- Guides the arm's leads from a junction box on a robot's turret toward the shoulder, and shields them from spatter where they leave the box.
- It stands on the box's sheet roof. Datum: a point on that roof; x to the right, y to the rear, z up.
- Leads come up through a 33 mm hole centred at (0, −12): two of 14 mm side by side and one of 4 mm. A loose 30 mm braid begins inside the guide's end.
- M4 threads under the roof at (±25.5, 10).
- The shoulder axis runs along x at y = −118, z = 163. The leads cross it and swing with the arm through 245°. They need about 90 mm of free length before it.
- With the arm laid back level, its underside stands at z = 103.
- Leads may rub but not be cut. Quantity: 200 per year.

The line from the foot to the shoulder axis leans 36° forward, and the horn leans 38°. The axis is 201 mm away. A horn 105 mm long leaves 96 mm for the leads to bend. Its highest edge is at 96 mm, 7 mm under the passing arm.

The bore tapers from 39 to 33 mm. Two 14 mm leads need 28 mm, and the 30 mm braid still enters the end. The lip inside the mouth is rounded at 2.8 mm so that the swinging leads don't chafe. The bore's edge at the foot is filed to a radius of 1 mm all round, because milling leaves the front of it sharp enough to cut the leads: about 53° at the foremost point, 5 mm inside the roof's hole, and about 65° further round on either side, where it is less than 1 mm from the leads.

A leaning, tapered tube on a flat flange is a simple casting and a poor machining job. It is sand-cast in A356, lying on its side round one core, with 4.5 mm walls. The flange is 66 mm across, wide enough to cover the hole, which lies off-centre. Milling is limited to the foot and two counterbored screw holes. It is painted.

CAD program (FreeCAD, mm):

```python
"""Lead horn."""

import FreeCAD as App
import Part
from FreeCAD import Vector
import math

STOCK = 3  # for machining, on castings
CLEAR = {4: 4.5}


def spun(profile):
    """A solid of revolution from points (diameter, z); a third number rounds that corner."""
    corners = [Vector(p[0] / 2, 0, p[1]) for p in profile]
    points, arcs = [], []
    for i, p in enumerate(profile):
        corner = corners[i]
        if len(p) == 2:
            points.append((corner, corner))
            continue
        r = p[2]
        back = (corners[i - 1] - corner).normalize()
        ahead = (corners[(i + 1) % len(corners)] - corner).normalize()
        half = back.getAngle(ahead) / 2
        reach = r / math.tan(half)
        start, end = corner + back * reach, corner + ahead * reach
        middle = corner + (back + ahead).normalize() * (r / math.sin(half) - r)
        points.append((start, end))
        arcs.append((i, Part.Arc(start, middle, end).toShape()))
    arcs = dict(arcs)
    edges = []
    for i, (start, end) in enumerate(points):
        if i in arcs:
            edges.append(arcs[i])
        edges.append(Part.LineSegment(end, points[(i + 1) % len(points)][0]).toShape())
    return Part.Face(Part.Wire(edges)).revolve(Vector(0, 0, 0), Vector(0, 0, 1), 360)


HORN_LEAN = 38
HORN_L = 105
HORN_SCREWS = [(side * 25.5, 10) for side in (-1, 1)]
HORN_D, HORN_MOUTH_D, HORN_WALL, HORN_FLANGE_D, HORN_FLANGE = 47, 42, 4.5, 66, 7  # its foot lies on z = 0
HORN_EDGE = 1  # radius of the bore's edge at the foot, which milling leaves sharp beside the leads
HORN_FOOT = Part.makeBox(120, 125, 40, Vector(-60, -60, -40))
HORN_SINK_D, HORN_SINK = 8, 4  # counterbore: diameter, depth


def on_horn(shape):
    return shape.rotated(Vector(0, 0, 0), Vector(1, 0, 0), HORN_LEAN)


def lead_horn_skin():
    tube = on_horn(spun([(0, -20), (HORN_D + 1, -20), (HORN_MOUTH_D, HORN_L, 1.5), (0, HORN_L + 1)]))
    flange = spun([(0, -STOCK - 2), (HORN_FLANGE_D, -STOCK), (HORN_FLANGE_D, HORN_FLANGE - 1, 4), (0, HORN_FLANGE + 2)])
    flange.translate(Vector(0, -1, 0))
    return tube.fuse(flange).removeSplitter()


def lead_horn_room():
    """Its lip is rounded."""
    foot, mouth = HORN_D + 1 - 2 * HORN_WALL, HORN_MOUTH_D - 2 * HORN_WALL
    return on_horn(spun([(0, -46), (foot, -45), (foot, -20), (mouth, HORN_L, 2.8), (mouth + 6, HORN_L), (mouth + 6, HORN_L + 25), (0, HORN_L + 26)]))


horn = lead_horn_skin().cut(HORN_FOOT).cut(lead_horn_room())

top = HORN_FLANGE + 2
for x, y in HORN_SCREWS:
    horn = horn.cut(Part.makeCylinder(CLEAR[4] / 2, top + 1 - HORN_SINK, Vector(x, y, -1)))
    horn = horn.cut(Part.makeCylinder(HORN_SINK_D / 2, HORN_SINK, Vector(x, y, top - HORN_SINK)))

# the leaning bore's edge is the foot's only one that isn't a circle
bore_edge = [e for e in horn.Edges if e.BoundBox.ZMax < 0.1 and not isinstance(e.Curve, Part.Circle)]
horn = horn.makeFillet(HORN_EDGE, bore_edge)

result = horn
Part.show(result)
```
